Please design the column that lifts a web camera above a rover's lid. Heights are from the lid's top, in mm.

At the foot, the lid has three M3 clearance holes on a 35 circle round the column's axis, at 60°, 180° and 300° from the right, as seen by someone who stands before the rover and faces its front. At the top, an angle bracket 17 wide lies against a flat front face, 8.5 ahead of the axis. It is held by two 2.9 mm tapping screws at heights 80 and 88, which reach 8 into the column. The bracket's shelf has its underside at 95.5. From it a screw head, 11 in diameter, hangs on the axis down to 92.2.

The camera weighs 69 g, with its centre about 120 up, and sees jolts of 3 g. Dust and indoor temperatures. Only one is wanted this year.

The load is small: 0.069 kg x 3 g is 2 N, or 0.24 N m at the foot. So I look for a light, straight column rather than strength, and print one piece in PA12.

It is a 17 mm square tube with 2.5 mm walls, 94 mm high. Its 12 mm opening lets the 11 mm screw head drop in. The front wall alone is too thin for the tapping screws, so a boss behind it, 6 mm wide, makes 8 mm of depth for two 2.3 mm pilot holes. The boss stops at height 91, 1.2 below the screw head.

A round foot, 46 mm across and 4 thick, spreads the load over the three lid screws. A tapered window, 28 mm high, passes through the front and back walls above the foot.

CAD program (FreeCAD, mm):

```python
"""Camera stand."""

import math
import FreeCAD as App
import Part
from FreeCAD import Vector

CLEAR = {1.6: 1.8, 2: 2.4, 2.5: 2.9, 3: 3.4, 4: 4.5, 5: 5.5}  # ISO 273 clearance holes
STAND_W = 17
STAND_H = 94
STAND_WALL = 2.5
STAND_BASE_D = 46
STAND_BASE = 4
STAND_PCD = 35
STAND_WINDOW, STAND_SCREWS, STAND_BOSS, STAND_PILOT = (11, 7, 28, 6), (88, 80), 8, 2.3  # the window: width at top and bottom, height, sill


def polar(r, angle):
    return r * math.cos(math.radians(angle)), r * math.sin(math.radians(angle))


def ring_of(r, count, start=0):
    return [polar(r, start + 360 * k / count) for k in range(count)]


STAND_HOLES = ring_of(STAND_PCD / 2, 3, 60)

room = STAND_W - 2 * STAND_WALL
base = Part.makeCylinder(STAND_BASE_D / 2, STAND_BASE)
base = base.makeFillet(1, [e for e in base.Edges if e.BoundBox.ZMin > STAND_BASE / 2])

column = Part.makeBox(STAND_W, STAND_W, STAND_H, Vector(-STAND_W / 2, -STAND_W / 2, 0))
column = column.makeFillet(2, [e for e in column.Edges if e.BoundBox.ZLength > STAND_H / 2])
stand = base.fuse(column).removeSplitter()
stand = stand.cut(Part.makeBox(room, room, STAND_H, Vector(-room / 2, -room / 2, 0)))

boss_h = STAND_SCREWS[0] - STAND_SCREWS[1] + 6
boss = Part.makeBox(6, STAND_BOSS, boss_h, Vector(-3, -STAND_W / 2, sum(STAND_SCREWS) / 2 - boss_h / 2))
stand = stand.fuse(boss).removeSplitter()
for z in STAND_SCREWS:
    stand = stand.cut(Part.makeCylinder(STAND_PILOT / 2, STAND_BOSS, Vector(0, -STAND_W / 2, z), Vector(0, 1, 0)))

top, bottom, height, sill = STAND_WINDOW
corners = [
    Vector(-bottom / 2, STAND_W, sill),
    Vector(bottom / 2, STAND_W, sill),
    Vector(top / 2, STAND_W, sill + height),
    Vector(-top / 2, STAND_W, sill + height),
]
window = Part.Face(Part.makePolygon(corners + corners[:1])).extrude(Vector(0, -2 * STAND_W, 0))
window = window.makeFillet(1.5, [e for e in window.Edges if e.BoundBox.YLength > STAND_W])
stand = stand.cut(window)

for x, y in STAND_HOLES:
    stand = stand.cut(Part.makeCylinder(CLEAR[3] / 2, STAND_BASE, Vector(x, y, 0)))

result = stand.removeSplitter()
Part.show(result)
```
